- Middle piece of a robot's forearm, between a cast elbow and a wrist fitting.
- Each neighbour has a round plug, 66.8 mm in diameter and 26 mm long, that ends at a flat shoulder 75 mm across. The shoulders face each other 222 mm apart.
- Each plug has four M4 threads, radial and evenly spaced, 13 mm from its shoulder. Both sets line up.
- Worst load: 200 N·m of bending at the elbow end, the joint's peak.
- Cables run inside, and people may touch the outside, so nothing should stand out.
- The joints must be tight against rain and free of play.
- Twenty are needed each year.

Play at the laps would show at the hand, so they are bonded, and the screws hold them while the adhesive cures and back it up afterwards. The threads open into the plugs' 55 mm bores, where the cables run, so each screw goes in with thread lock all round to keep the rain out. A bore of 67 mm leaves 0.1 mm all round the plugs for adhesive.

The outside is 75 mm, flush with the shoulders, which makes a 4 mm wall. That is enough to sink the M4 countersunk heads just below the skin. A drawn bore can be a few tenths out, and the plugs have only 0.2 mm to spare in diameter. So the tube starts as drawn 6061, 75 × 5 mm, and is bored through to 67 mm, +0.1/0. After that it only needs facing to 222 mm, a chamfer at each end and eight drilled holes.

At 200 N·m the tube sees 200,000 / 13,400 = 15 MPa across the screw holes. The adhesive's peak shear is about 200,000 / (π × 33.5² × 26) = 2.2 MPa, without counting the screws. The outside is painted; the bonding faces stay bare.

The model, in CadQuery:

```python
"""Forearm tube."""

import math
import cadquery as cq

FOREARM = 376
FOREARM_D = 75
FOREARM_BORE = 67
ELBOW_BRANCH = 78
LAP = 26
LAP_SCREWS = 4
ADAPTER_L = 24
SINK = 0.4
SMALL_PORT = 52
FOREARM_TUBE = FOREARM - ELBOW_BRANCH - ADAPTER_L - SMALL_PORT
CLEAR = {2: 2.4, 2.5: 2.9, 3: 3.4, 4: 4.5, 5: 5.5, 6: 6.6, 8: 9, 10: 11, 12: 13.5, 16: 17.5}


def polar(radius, angle):
    return radius * math.cos(math.radians(angle)), radius * math.sin(math.radians(angle))


def ring_of(pcd, count, start=0.5):
    """Evenly spaced points of a bolt circle, the first one so many steps off +x."""
    return [polar(pcd / 2, (k + start) * 360 / count) for k in range(count)]


def sunk_hole(work, d, depth):
    """For an ISO 10642 screw whose head lies just under a curved skin."""
    return work.cskHole(CLEAR[d], 2 * (1.12 * d + SINK), 90, depth)


FOREARM_LAPS = [0, FOREARM_TUBE - LAP]

tube = (
    cq.Workplane("XY")
    .circle(FOREARM_D / 2)
    .circle(FOREARM_BORE / 2)
    .extrude(FOREARM_TUBE)
    .faces("|Z")
    .edges()
    .chamfer(0.6)
)
for x, y in ring_of(FOREARM_D, LAP_SCREWS):
    skin = cq.Workplane(cq.Plane(origin=(x, y, 0), xDir=(0, 0, 1), normal=(x, y, 0)))
    screws = tube.copyWorkplane(skin).pushPoints([(z + LAP / 2, 0) for z in FOREARM_LAPS])
    tube = sunk_hole(screws, 4, (FOREARM_D - FOREARM_BORE) / 2 + 1)

result = tube
```
